Four upright M12 steel rods tie the transformer's upper and lower core clamps together. They are earthed, and each passes between two high-voltage coils, about 27 mm from their surface. Cover the rods so that they don't face the coils as bare threaded steel.

Seen from the lower clamp's flange, the upper flange is 480 higher. Both have 13 mm holes for the rod. When the rods are tightened, the flanges must press on the coils' support blocks and on nothing else, also after the insulation has dried and shrunk a little. Toward the core, the edge of a pressboard sheet stands 13 from the rod's axis.

The coils are tested at 35 kV against earth, and with a 75 kV impulse. Everything is dried at 110 °C, filled with oil under vacuum and then runs at up to 100 °C for 25 years. Yearly need: 4,000.

Bare thread crests in the field of a coil are a poor surface for oil to insulate. A solid layer over them parts the steel from the open oil. I use a tube of glued paper wound on a mandrel: it dries with the rest, soaks up oil and needs no mould.

The bore is 12.2, an easy slide over the M12 rod, and a little glue holds it in place. The wall is 3, so the outside is 18.2. That stays 3.9 clear of the pressboard's edge and leaves about 24 mm of oil to the coils. At the 35 kV test the mean stress between coil and rod is 35/27 = 1.3 kV/mm.

The length matters most. At 476 the tube is 4 shorter than the space between the flanges. If it filled that space, it would prop the clamps apart and take force that belongs to the coils. The 2 mm left bare at each end lie right beside the earthed flanges.

The model, in FreeCAD:

```python
"""Tie sleeve. Its lower end lies on z = 0, which is 2 above the lower clamp's flange."""

import FreeCAD as App
import Part
from FreeCAD import Vector

PLATE_T = 4  # the tank's floor
SKID_H = 50
FLOOR_Z = SKID_H + PLATE_T
PACKETS = [(145, 45), (130, 78), (110, 105), (85, 126), (55, 141)]  # strip width, depth over that step
CORE_W = PACKETS[0][0]
WINDOW_H = 440
WOOD_T = 20
FOOT_GAP = 4
FOOT_Z = FLOOR_Z + FOOT_GAP
CORE_Z = FOOT_Z + WOOD_T
CORE_TOP = CORE_Z + WINDOW_H + 2 * CORE_W
CLAMP_H = 125
TIE_FREE = CORE_TOP - CORE_Z - 2 * CLAMP_H
PAPER_TUBE_D, TIE_SLEEVE_L = (12.2, 18.2), TIE_FREE - 4  # short, so that the clamps press the coils and not the sleeves


def tube(bore, outside, height):
    """A washer, ring or tube that stands on z = 0."""
    return Part.makeCylinder(outside / 2, height).cut(Part.makeCylinder(bore / 2, height))


result = tube(*PAPER_TUBE_D, TIE_SLEEVE_L)
Part.show(result)
```
